A truck's rear door is a single 2.5 mm steel sheet: flat along the truck's side, then curved round the tail. It hangs from two weld-on hinges at the flat side's front edge, and without help that side twists under the weight of the curved part. Please design a stiffener for the inside.

Measure from the hinge axis into the door, and up from the door's lower edge. The sheet starts at 2 mm, is flat to about 270 mm, and is 1,070 mm high here. The hinge leaves are on its outside at 3-22 mm, from 178 to 218 and 888 to 928 mm up. An oil tank stands 12.5 mm inside the sheet's inner face between 620 and 856 mm up. The whole door weighs about 22 kg and gets slammed. We build 200 a year.

The stiffener has to tie both hinges together and resist twist within 12.5 mm of depth. A folded section would have little room there, so I use a flat bar of S235, 60 x 10 mm, laser-cut and welded to the door.

At 10 mm it is four times the sheet's thickness and, for the same width, 64 times as stiff in bending. It still clears the tank by 2.5 mm.

It runs from 5 to 65 mm off the hinge axis, so it lies behind nearly the whole of each leaf and the hinge's pull doesn't work on thin sheet alone. The first 3 mm of the door's edge stay free. Its length is 1,002 mm, from 26 to 1,028 mm up, which spans both hinges and most of the door's height. The corners have an 8 mm radius.

The part in build123d (millimetres):

```python
"""Door stile. Backs the hinges, and keeps the door's flat side from twisting under the weight of its bow.

Drawn from the truck's datum: the hinge axis is at x = 465 and the door's lower edge at y = 282. Into the door is -x, up is +y, and z = 0 lies on the sheet's inner face.
"""

import math
from build123d import *

HALF = 570  # half the truck's width
DECK = 278
CONSOLE_Z = 1230
HINGE = (465, HALF + 6)
STILE_W = 60
STILE_T = 10


def course(points, closed=False):
    """A wire through the corners (u, v[, radius]), with an arc at each one that has a radius."""
    edges, first, last = [], None, None
    for k, p in enumerate(points):
        start = end = here = Vector(p[:2])
        if len(p) > 2:
            a, b = ((Vector(q[:2]) - here).normalized() for q in (points[k - 1], points[(k + 1) % len(points)]))
            reach = p[2] / math.tan(math.radians(a.get_angle(b)) / 2)
            start, end = here + a * reach, here + b * reach
        if k and (start - last).length > 1e-6:
            edges.append(Edge.make_line(last, start))
        if len(p) > 2:
            edges.append(Edge.make_tangent_arc(start, -a, end))
        first, last = first if k else start, end
    if closed and (first - last).length > 1e-6:
        edges.append(Edge.make_line(last, first))
    return Wire(edges)


def area(points):
    clockwise = sum(p[0] * q[1] - p[1] * q[0] for p, q in zip(points, points[1:] + points[:1])) < 0
    return Face(course(points[::-1] if clockwise else points, True))


def outline(points, mode=Mode.ADD):
    add(area(points), mode=mode)


def box(u0, u1, v0, v1, radius=0):
    """Corners of a rectangle, clockwise."""
    return [(u, v, radius)[: 3 if radius else 2] for u, v in ((u0, v0), (u0, v1), (u1, v1), (u1, v0))]


with BuildPart() as p:
    with BuildSketch():
        outline(box(HINGE[0] - 5 - STILE_W, HINGE[0] - 5, DECK + 30, CONSOLE_Z + 80, 8))
    extrude(amount=STILE_T)

result = p.part
```
